- Two upright plates carry a robot station's arms. This part joins them along their middle, so that they can't rack fore and aft.
- Measure from the deck's top face and from the mid-plane between the plates.
- The plates' inner faces lie 41 mm to each side. Each plate is 12 mm thick and has countersunk holes for M6 screws at heights of 35, 145 and 255 mm. The screws reach 13 mm past the inner face.
- Another plate closes the top at 352 mm. Neither it nor the deck may rest on this part.
- Load: 550 N fore and aft at the top when all arms brake. Assume that this part alone resists it.
- Indoors and in view.
- 20 a year.

A flat plate between the two uprights resists racking in its own plane, so I laser cut it from 12 mm 6061-T6. It is 82 mm wide to fill the gap and 350 mm high, which leaves 1 mm free at the deck and at the top plate.

The screws enter its edges. Twelve millimetres leave 3 mm of metal beside an M6 thread, and the threads are 15 mm deep for screws that reach 13 mm.

Racking puts 550 × 352 / 82 = 2.4 kN along each edge, or 0.8 kN a screw. The clamped joint holds that by friction.

Triangular and diamond windows lighten the plate and leave crossed struts. The narrowest crossing is about 13 mm wide: 550 / (13 × 12) = 3.5 MPa, even if it took the whole force. The diamonds end at least 6 mm short of the tapped holes. Paint finishes it.

The model, in FreeCAD:

```python
"""Truss spine, drawn lying flat: y is the height above the deck's top face, and x = 0 is the mid-plane between the uprights."""

import FreeCAD as App
import Part
from FreeCAD import Vector

DECK_Z = 850
TOP_AT, TOP_T = (-61, 0, 1222), 20
TRUSS_T, WEB_GAP = 12, 82
TRUSS_H = TOP_AT[2] - TOP_T - DECK_Z
SPINE_SCREWS = (35, 145, 255)
X = Vector(1, 0, 0)
PITCH = {2: 0.4, 3: 0.5, 4: 0.7, 5: 0.8, 6: 1, 8: 1.25, 10: 1.5, 12: 1.75, 16: 2}


def prism(points, t, radius):
    corners = [Vector(x, y, 0) for x, y in points]
    solid = Part.Face(Part.makePolygon(corners + corners[:1])).extrude(Vector(0, 0, t))
    upright = [e for e in solid.Edges if abs(e.CenterOfMass.z - t / 2) < 0.001]
    return solid.makeFillet(radius, upright)


def drill(shape, holes):
    """Cuts a list of holes; a thread is drawn at its major diameter, with three pitches of core hole below it."""
    for at, along, d, depth in holes:
        pitch = PITCH[d]
        shape = shape.cut(Part.makeCylinder(d / 2, depth, at, along))
        shape = shape.cut(Part.makeCylinder((d - pitch) / 2, depth + 3 * pitch, at, along))
    return shape


def edge_tap(at, along, d=6, t=TRUSS_T):
    return Vector(*at, t / 2), along, d, 2.5 * d


SPINE_HOLES = [edge_tap((s * WEB_GAP / 2, z), X * -s) for s in (-1, 1) for z in SPINE_SCREWS]


def lattice(levels, half):
    """Windows that leave a cross between each two levels."""
    windows = []
    for low, high in zip(levels, levels[1:]):
        middle, rise = (low + high) / 2, (high - low) / 2
        windows += [[(s * half, middle - rise + 16), (s * 6, middle), (s * half, middle + rise - 16)] for s in (-1, 1)]
    return windows + [[(-17, z), (0, z - 27), (17, z), (0, z + 27)] for z in levels[1:-1]]


t = TRUSS_T
windows = lattice((*SPINE_SCREWS, TRUSS_H), 29)

part = Part.makeBox(WEB_GAP, TRUSS_H - 2, t, Vector(-WEB_GAP / 2, 1, 0))
for window in windows:
    part = part.cut(prism(window, t, 4))
part = drill(part, SPINE_HOLES)

result = part.removeSplitter()
Part.show(result)
```
